On a welding robot, a clear plastic cover, 320 mm across and about 0.4 kg, shields the wire spool. It slips over the end of a fixed spindle and is clamped by a hand knob. The wire leaves through a slot in its rim. This part goes between spindle and cover, and stays on the cover when that comes off.
- Spindle end: a shoulder 12 mm across, then an M8 stud 20 mm long with a keyway 3 mm wide and 1.6 mm deep along it.
- Cover: flat floor 2.1 mm thick, with a 9 mm hole.
- Knob: 44 mm across.
- The slot must stay within 5° of its place.
- Some 400 are needed each year. The cover comes off at every spool change.

The shoulder is a ring only 2 mm wide. Clamped on that alone, the thin cover with its 9 mm hole would be squeezed on 50 mm² and could tilt and turn. A disc 60 mm across backs the floor over more than the knob's width and gives the glue that holds it there about 2,760 mm².

The bore is 8.1 mm, with a tab 2.9 mm wide that reaches into the keyway and stops 0.2 mm short of its floor. With a bore of 8.4 mm and a tab of 2.8 mm, the tab's side play and the loose bore together would let the cover turn about 4.6° either way on a stud of a full 8 mm. But an M8 thread normally measures only 7.76 to 7.97 mm over its crests, and on that the cover would turn 4.8 to 6.6°, up to 1.6° more than the 5° allowed. With the closer bore and tab it turns 3.5° at most, which leaves 1.5° for the cut and for setting the slot when the disc is glued on.

Steel 3 mm thick stays flat under the knob. Disc, bore and tab are one laser cut, with no bending or machining. Zinc plating protects it where hands and stud rub it.

The model, in build123d:

```python
"""Cover seat."""

from build123d import *

CLAMP_GAP = 0.2
SNUG_GAP = 0.1  # of the bore over the stud and of the tab in the keyway; it keeps the slot in its place
TAB = (3, 1.6)
COVER_STUD = (8, 20)
COVER_DISC = (60, 3)
outer = COVER_DISC[0]
shaft = COVER_STUD[0]
t = COVER_DISC[1]

with BuildPart() as washer:
    with BuildSketch():
        Circle(outer / 2)
        Circle((shaft + SNUG_GAP) / 2, mode=Mode.SUBTRACT)
        with Locations((shaft / 2 - TAB[1] + CLAMP_GAP, 0)):
            Rectangle(2 * TAB[1], TAB[0] - SNUG_GAP, align=(Align.MIN, Align.CENTER))
    extrude(amount=t)

result = washer.part
```
